Design the housing that carries a spring balancer's rope drum and passes a 1,100 N proof pull up to the suspension, indoors in damp air, 4,000 a year. Measured from the drum's axis (x right, z up) and back from the cover joint, it takes a cover with a 198.9 mm spigot and M6 bolts on radius 106 at 40, 135, 230 and 310°; a drum of radius 96 reaching back to 98; a 16 mm spindle end at 123 to 130, behind a 33 mm worm wheel at 108.5 to 122.5; a vertical 21.4 mm worm from below at x −24, depth 115.5; a 16 mm swivel shaft at x 48, depth 57; a lock pin (10 mm head, 6 mm stem, 3 mm cross handle at depth 129 when parked) at x 26, z 15, which turns 60° and drops 6 mm; and a rope that wanders from x 45, depth 88 to x 80, depth 55. Two M5 screws from below, at x 103, depth 41.3 and x 33, depth 95.8, hold a rope guide against a floor at z −72. A 12 mm radial stop pin behind each bolt, at depth 19, is held by an M6 set screw from behind and takes 4.5 kN sideways at about radius 94.5, and a safety shackle has a 12 mm pin.

So many bosses at 4,000 a year call for a die casting in A380, with walls of about 4 mm and draft, bored and tapped afterwards.

The bowl's inner radius narrows from 99 to 98 at the drum's rim and leaves about 2 mm round it; the rear wall leaves 2 mm behind the drum. Four lugs each combine a tapped M6 hole, open at both ends, with the bore for a stop pin. About 16 mm of bore surrounds the pin, less 6 mm where the M6 hole crosses it, so the blow averages 4,500/(12 x 10) = 38 N/mm² before tilting is added. Tilting counts for more: the blow lands at about radius 94.5, and the two lengths of bore that are left have their middles at 100.8 and 111.6. The inner one, 4.5 mm long, bears 4,500 x 17.1/10.8 = 7,130 N, or 7,130/(12 x 4.5) = 132 N/mm². A380 yields at about 160 N/mm², so the bore holds, with little to spare.

The hook boss gives the swivel shaft 19.5 mm of bore, and its seat faces down inside, so the pull presses the head against an unbroken ring of metal. The rope leaves through a slotted chute, and a side window gives access for changing it. Two handle grooves, 60° apart and 6 mm different in depth, park and lock the pin. The chain eye is 8 mm thick with a 16 mm hole.

CAD program (CadQuery, mm):

```python
"""Casing. The origin is on the drum's axis at the cover joint; x points right, y down and z back."""

import math
import cadquery as cq

DRAFT = 1.5
BLEND = 1.5
HOME_R, HOME_Y = 45, 88  # where the rope leaves the drum when it is wound in
BODY_R, REGISTER_R, BAND, BACK_R, BACK, WALL = 103, 99.5, 43, 41, 104, 4
LUGS, LUG_R, LUG_W, LUG_L, BOLT_R = (40, 135, 230, 310), 114.5, 21, 34, 106
STOP_Y, STOP_D, STOP_TIP_R = 19, 12, 93
EYE_Z, EYE_R, EYE_HOLE, EYE_Y, EYE_T = 113.5, 14.5, 16, 20, 8
SWIVEL_X, SWIVEL_Y, BOSS_W, BOSS_TOP = 48, 57, 32, 103.5
SWIVEL_D, SWIVEL_SEAT, SEAT_D = 16, 84, 22
CHUTE_FLOOR, CHUTE_ROOF, CHUTE_FRONT, CHUTE_LEFT, CHUTE_NOSE, NOSE_R = -72, 33, 36, 20, 117.5, 7.5
SLOT_L, SLOT_W = 56, 12  # the rope's way through the chute's floor
BOX_R, BOX_BOTTOM, BOX_BACK, POCKET_R, POCKET_BACK = 21.5, -25, 130, 17.5, 123.5  # worm box
LOCK_R, LOCK_ANGLE, LOCK_BOSS_R, LOCK_BACK = 30, 30, 13, 136
LOCK_D, STEM_D, LOCK_SEAT, HANDLE_Y = 10, 6, 119, 129
LOCK_TURN = 60
LOCK_STROKE = 6
HANDLE_D = 3
HANDLE_GROOVE = 4  # outside its hole the ISO 8752 pin is up to 3.5 across
PAD_FRONT, PAD_H, PAD_ARC = 22, 1.5, 15
SPIGOT_H = 2.5
MODULE = 1.5
WHEEL_TEETH = 20
TAIL_D = 16
WHEEL_R = MODULE * WHEEL_TEETH / 2
WHEEL_Y = 115.5
WORM_R = 9
WORM_BORE = 21.5
WORM_TIP_D = 8
WORM_SEAT = 15.5
WORM_X = -WHEEL_R - WORM_R
OUTER_GUIDE, INNER_GUIDE = (74, 8), (-14, -3)  # the guides' screws, as seen from the chute

X_AXIS = (0, 0, 0), (1, 0, 0)
Z_AXIS = (0, 0, 0), (0, 0, 1)


def polar(r, angle):
    return r * math.cos(math.radians(angle)), r * math.sin(math.radians(angle))


def pos(x, y, z=0):
    return cq.Location((x, y, z))


FRONT = cq.Location((0, 0, 0), (1, 0, 0), 90)
LOCK_AT = polar(LOCK_R, -LOCK_ANGLE)
CHUTE = pos(HOME_R, HOME_Y, CHUTE_FLOOR) * cq.Location((0, 0, 0), (0, 0, 1), -45)
ROOF = (CHUTE_NOSE, CHUTE_FRONT, CHUTE_ROOF), (0.4, 0.4, 1)  # a point and the normal
SWIVEL = FRONT * pos(SWIVEL_X, SWIVEL_Y)
WORM = FRONT * pos(WORM_X, WHEEL_Y)


def outline(corners):
    """A face through corners (x, y) or (x, y, radius)."""
    points = [c[:2] for c in corners]
    face = cq.Sketch().polygon(points + points[:1])
    for x, y, r in (c for c in corners if len(c) == 3):
        face = face.vertices(cq.NearestToPointSelector((x, y, 0))).fillet(r).reset()
    return face


def turned(profile, start=0, arc=360):
    """A solid about z from corners (r, z) or (r, z, radius)."""
    return (
        cq.Workplane("XZ")
        .placeSketch(outline(profile))
        .revolve(arc, (0, 0, 0), (0, 1, 0))
        .rotate(*Z_AXIS, start)
    )


def core(x, y, w, h, r, start, end, taper=DRAFT):
    """A block with round corners that narrows from one level to another."""
    block = (
        cq.Workplane("XY")
        .sketch().rect(w, h).vertices().fillet(r).finalize()
        .extrude(abs(end - start), taper=taper)
    )
    if end < start:
        block = block.rotate(*X_AXIS, 180)
    return block.translate((x, y, start))


def under(part, point, normal, gap=0):
    """What is left of a part below a plane, or a gap further down."""
    point = cq.Vector(*point) - cq.Vector(*normal).normalized() * gap
    return part.cut(cq.Solid.makeCylinder(400, 400, point, cq.Vector(*normal)))


def blended(body, part):
    """The body with a part added, and a fillet where they meet."""
    old = cq.Compound.makeCompound(body.edges().vals() + part.edges().vals())
    body = body.union(part)

    def is_seam(edge):
        points = [cq.Vertex.makeVertex(*edge.positionAt(t).toTuple()) for t in (0.3, 0.6)]
        return edge.Center().z > 1 and any(old.distance(p) > 1e-3 for p in points)

    return body.newObject([e for e in body.edges().vals() if is_seam(e)]).fillet(BLEND)


def chute(wall=0):
    """The rope chute, or with a wall the room in it. Its outer side follows the cone, and its roof sheds outward."""
    nose = CHUTE_NOSE - 2.4 * wall
    body = (
        cq.Workplane("XY", origin=(0, 0, CHUTE_FLOOR))
        .placeSketch(outline([
            (CHUTE_LEFT - 2, CHUTE_FRONT + wall), (nose - 14, CHUTE_FRONT + wall), (nose - 10, CHUTE_FRONT + wall + 10),
            (nose - BACK + CHUTE_FRONT + 2 * wall, BACK - wall, 4), (CHUTE_LEFT, BACK - wall, 3)]))
        .extrude(130)
    )
    return under(body, *ROOF, gap=wall).rotate(*X_AXIS, 90)


def window():
    """The side window, through which the rope is changed."""
    opening = core(79, 19, 39, 100, 5, BACK + 2, CHUTE_FRONT + WALL)
    # the chute's nose is hollow from behind
    return opening.union(core(99, 12.5, 18, 91, 4, BACK, CHUTE_FRONT + WALL + 2.5))


def eye():
    x, z = polar(EYE_R, 5)
    lug = (
        cq.Workplane("XZ")
        .moveTo(x, EYE_Z + z)
        .threePointArc((0, EYE_Z + EYE_R), (-x, EYE_Z + z))
        .lineTo(-EYE_R - 1.6, BODY_R - 7)
        .lineTo(EYE_R + 1.6, BODY_R - 7)
        .close()
        .extrude(EYE_T, both=True)
    )
    for side in (-1, 1):
        lug = under(lug, (0, side * EYE_T / 2, EYE_Z), (0, side, 0.025))
    lug = lug.edges().filter(lambda e: abs(e.Center().y) > 3 and e.Center().z > BODY_R).fillet(1.2)
    return lug.rotate(*X_AXIS, 90).translate((0, 0, EYE_Y))


def hook_boss():
    half = BOSS_W / 2 + 1
    boss = (
        cq.Workplane("XY", origin=(0, 0, CHUTE_ROOF))
        .placeSketch(outline([(-half, 1.5 - half, 3), (half, 1.5 - half, 3), (half - 1, half, 4), (1 - half, half, 4)]))
        .extrude(BOSS_TOP - CHUTE_ROOF, taper=1)
        .faces(">Z").edges().fillet(0.8)
    )
    boss = under(boss, (0, half - 3.5, BOSS_TOP), (0, 5, 1))
    boss = under(boss, (half - 3, 0, BOSS_TOP), (1, 0.03, 0.11))
    # a recess thins its back
    recess = core(0, 0, SEAT_D, 20, 2, 0, -2.5, taper=10).rotate(*X_AXIS, -90)
    boss = boss.cut(recess.translate((0, half, SWIVEL_SEAT + 4)))
    return boss.translate((SWIVEL_X, SWIVEL_Y, 0)).rotate(*X_AXIS, 90)


def bottom_cores():
    """The rope's slot, the hole in the chute's nose and the worm's bore, as cast."""
    slot = cq.Workplane("XY").slot2D(SLOT_L + SLOT_W + 0.5, SLOT_W + 0.5).extrude(7, taper=2)
    return [
        slot.val().moved(FRONT * CHUTE * pos(SLOT_L / 2, 0)),
        cq.Solid.makeCone(2, 1.4, 11).moved(FRONT * CHUTE * pos(*OUTER_GUIDE)),
        cq.Solid.makeCone(WORM_BORE / 2 - 0.3, WORM_BORE / 2 - 1, WORM_SEAT - BOX_BOTTOM - 0.5)
        .moved(WORM * pos(0, 0, BOX_BOTTOM)),
    ]


def casing_casting():
    pad_x = (CHUTE * pos(*INNER_GUIDE)).toTuple()[0][0]
    rope_room = (
        core(46, 8, 48, 121, 4, LUG_L, BACK)
        .intersect(chute(WALL))
        .cut(core(pad_x, -CHUTE_FLOOR, 10, 14.5, 1.5, BACK, BACK - 12.5))  # a pad for the guide screw
    )

    # the chute's round nose, which takes a guide screw
    column = cq.Workplane(obj=cq.Solid.makeCylinder(NOSE_R, 130).moved(CHUTE * pos(*OUTER_GUIDE)))
    column = under(column, *ROOF).rotate(*X_AXIS, 90)

    # the band thickens toward the hook's boss
    shoulder = turned([(BODY_R - 3, 3), (BODY_R - 0.5, 3), (BODY_R + 3, BAND + 1, 1.5), (BODY_R - 10, BAND + 8)],
                      start=-88, arc=88 - LUGS[0] - 2)
    shoulder = under(shoulder, (0, 1.5 - BODY_R, 0), (0, -1, 0))

    lock_boss = (
        cq.Workplane("XY", origin=(0, 0, BACK - 2))
        .circle(LOCK_BOSS_R)
        .extrude(LOCK_BACK - BACK + 2, taper=DRAFT)
    )
    # the handle turns between a shallow release groove and a deep lock groove
    for drop, angle in ((0, 90), (LOCK_STROKE, 90 - LOCK_TURN)):
        floor, half = HANDLE_Y - HANDLE_D / 2 - drop, HANDLE_GROOVE / 2
        groove = (
            cq.Workplane("YZ")
            .polyline([(-half, floor), (half, floor), (half + 0.6, floor + 16), (-half - 0.6, floor + 16)])
            .close()
            .extrude(LOCK_BOSS_R + 2, both=True)
        )
        lock_boss = lock_boss.cut(groove.rotate(*Z_AXIS, angle))
    sector = (
        cq.Workplane("XY", origin=(0, 0, HANDLE_Y))
        .polyline([polar(1, 90 - LOCK_TURN / 2), polar(18, 90 - LOCK_TURN), polar(18, 90)])
        .close()
        .extrude(LOCK_BACK - HANDLE_Y)
    )
    lock_boss = lock_boss.cut(sector).cut(sector.rotate(*Z_AXIS, 180))

    casing = turned([(0, 0), (BODY_R, 0), (BODY_R - 1, BAND, 3), (BACK_R, BACK, 3), (0, BACK)], start=180)
    # in front of the chute the band's draft is reversed
    casing = casing.union(turned([(BODY_R - 3, 0), (BODY_R, 0), (BODY_R + 0.6, BAND - 1.5, 3), (BODY_R - 8, BAND + 5)],
                                 start=4 - LUGS[0], arc=360 + LUGS[0] - LUGS[-1] - 8))
    # four lugs, each for a cover bolt and a stop pin
    lug = core(LUG_R - 10, 0, 20, LUG_W, 2, 0, LUG_L, taper=1)
    lugs = cq.Workplane("XY")
    for a in LUGS:
        lugs = lugs.add(lug.rotate(*Z_AXIS, -a))
    casing = blended(casing, lugs)
    # two eyes; the upper one takes the safety chain
    for turn in (0, 180):
        casing = blended(casing, eye().rotate(*Z_AXIS, turn))
    casing = blended(casing, hook_boss())
    casing = casing.union(shoulder)
    # a raised pad runs down the band from the lug to the chute's roof
    casing = casing.union(turned([(BODY_R - 3, PAD_FRONT - 3), (BODY_R + PAD_H - 0.4, PAD_FRONT),
                                  (BODY_R + PAD_H, LUG_L + WALL), (BODY_R - 3, BAND)],
                                 start=4 - LUGS[0], arc=PAD_ARC))
    casing = casing.union(chute()).union(column)
    # worm box
    left, right = (WORM_X + side * (WORM_BORE / 2 + 3) for side in (-1, 1))
    worm_box = (
        cq.Workplane("XY", origin=(0, 0, BACK - 8))
        .placeSketch(outline([(left, -BOX_R, 6), (BOX_R, -BOX_R, 21), (BOX_R, BOX_R, 21),
                              (right, BOX_R, 1), (right, -BOX_BOTTOM, 1), (left, -BOX_BOTTOM, 1)]))
        .extrude(BOX_BACK - BACK + 8, taper=1)
    )
    casing = casing.union(worm_box).union(lock_boss.translate((*LOCK_AT, 0)))

    # the bowl, with pockets for the rope, the swivel's head and the worm wheel
    casing = (
        casing
        .cut(turned([(0, 0), (BODY_R - WALL, 0), (BODY_R - WALL - 1, BAND, 4), (BACK_R, BACK - WALL, 3), (0, BACK - WALL)],
                    start=180))
        .cut(rope_room)
        .cut(window())
        .cut(core(SWIVEL_X, -58, SEAT_D + 3, 44, 5.5, LUG_L, SWIVEL_Y + SEAT_D / 2 + 1.5))
        .cut(turned([(0, BAND), (POCKET_R + 2, BAND), (POCKET_R, POCKET_BACK, 0.8), (TAIL_D / 2 - 0.3, POCKET_BACK),
                     (TAIL_D / 2 - 0.6, BOX_BACK), (0, BOX_BACK)]))
    )
    # cored for the rope, the worm, the bolts, the lock and the swivel
    for tool in bottom_cores():
        casing = casing.cut(tool)
    bolt_core = turned([(0, 0), (2.4, 0), (2, LUG_L / 2), (2.4, LUG_L), (0, LUG_L)])
    for a in LUGS:
        casing = casing.cut(bolt_core.translate((*polar(BOLT_R, -a), 0)))
    casing = (
        casing
        .cut(cq.Solid.makeCone(LOCK_D / 2 - 0.2, LOCK_D / 2 - 0.9, 20).moved(pos(*LOCK_AT, LOCK_SEAT - 20.5)))
        .cut(cq.Solid.makeCone(STEM_D / 2 + 1.3, STEM_D / 2 + 2, 12.5).moved(pos(*LOCK_AT, LOCK_BACK - 12.5)))
        .cut(cq.Solid.makeCone(SWIVEL_D / 2 - 1, SWIVEL_D / 2 - 0.3, BOSS_TOP - SWIVEL_SEAT + 1.5)
             .moved(SWIVEL * pos(0, 0, SWIVEL_SEAT - 1.5)))
    )
    # blind grease pockets; the seat under them is a whole ring
    grease = (
        cq.Workplane("XY")
        .slot2D(24.5, 5)
        .extrude(BOSS_TOP - SWIVEL_SEAT - WALL / 2, taper=2)
        .rotate(*X_AXIS, 180)
    )
    for angle in (45, 135):
        casing = casing.cut(grease.rotate(*Z_AXIS, angle).val().moved(SWIVEL * pos(0, 0, BOSS_TOP)))
    return casing


def drilled(d, deep):
    """A blind hole with its point, up from z = 0."""
    return turned([(0, -1), (d / 2, -1), (d / 2, deep), (0, deep + 0.3 * d)])


GUIDE_TAP = 10
GUIDE_DRILL = 12.5
LOCK_DRILL = LOCK_SEAT - 0.2

casing = casing_casting().cut(cq.Solid.makeCylinder(REGISTER_R, SPIGOT_H + 0.5))
for a in LUGS:
    # M6 for the cover bolt in front and the set screw behind
    casing = casing.cut(cq.Solid.makeCylinder(3, LUG_L).moved(pos(*polar(BOLT_R, -a))))
    # stop pin
    casing = casing.cut(cq.Solid.makeCylinder(STOP_D / 2, LUG_R - STOP_TIP_R,
                                              cq.Vector(*polar(STOP_TIP_R, -a), STOP_Y), cq.Vector(*polar(1, -a), 0)))
for y in (EYE_Z, -EYE_Z):
    casing = casing.cut(cq.Solid.makeCylinder(EYE_HOLE / 2, 2 * EYE_T).moved(pos(0, y, EYE_Y - EYE_T)))
casing = (
    casing
    .cut(cq.Solid.makeCylinder(TAIL_D / 2, BOX_BACK))
    # lock
    .cut(drilled(LOCK_D, LOCK_DRILL).translate((*LOCK_AT, 0)))
    .cut(cq.Solid.makeCylinder(STEM_D / 2, LOCK_BACK).moved(pos(*LOCK_AT)))
    # swivel
    .cut(cq.Solid.makeCylinder(SWIVEL_D / 2, BOSS_TOP - SWIVEL_SEAT).moved(SWIVEL * pos(0, 0, SWIVEL_SEAT)))
    .cut(cq.Solid.makeCylinder(SEAT_D / 2, 12).moved(SWIVEL * pos(0, 0, SWIVEL_SEAT - 12)))
    # worm
    .cut(cq.Solid.makeCylinder(WORM_BORE / 2, WORM_SEAT - BOX_BOTTOM).moved(WORM * pos(0, 0, BOX_BOTTOM)))
    .cut(cq.Solid.makeCylinder(WORM_TIP_D / 2, BOX_R - WORM_SEAT).moved(WORM * pos(0, 0, WORM_SEAT)))
)
for screw in (OUTER_GUIDE, INNER_GUIDE):  # M5
    place = FRONT * CHUTE * pos(*screw)
    casing = casing.cut(cq.Solid.makeCylinder(2.5, GUIDE_TAP).moved(place))
    casing = casing.cut(drilled(4.2, GUIDE_DRILL).val().moved(place))

result = casing
```
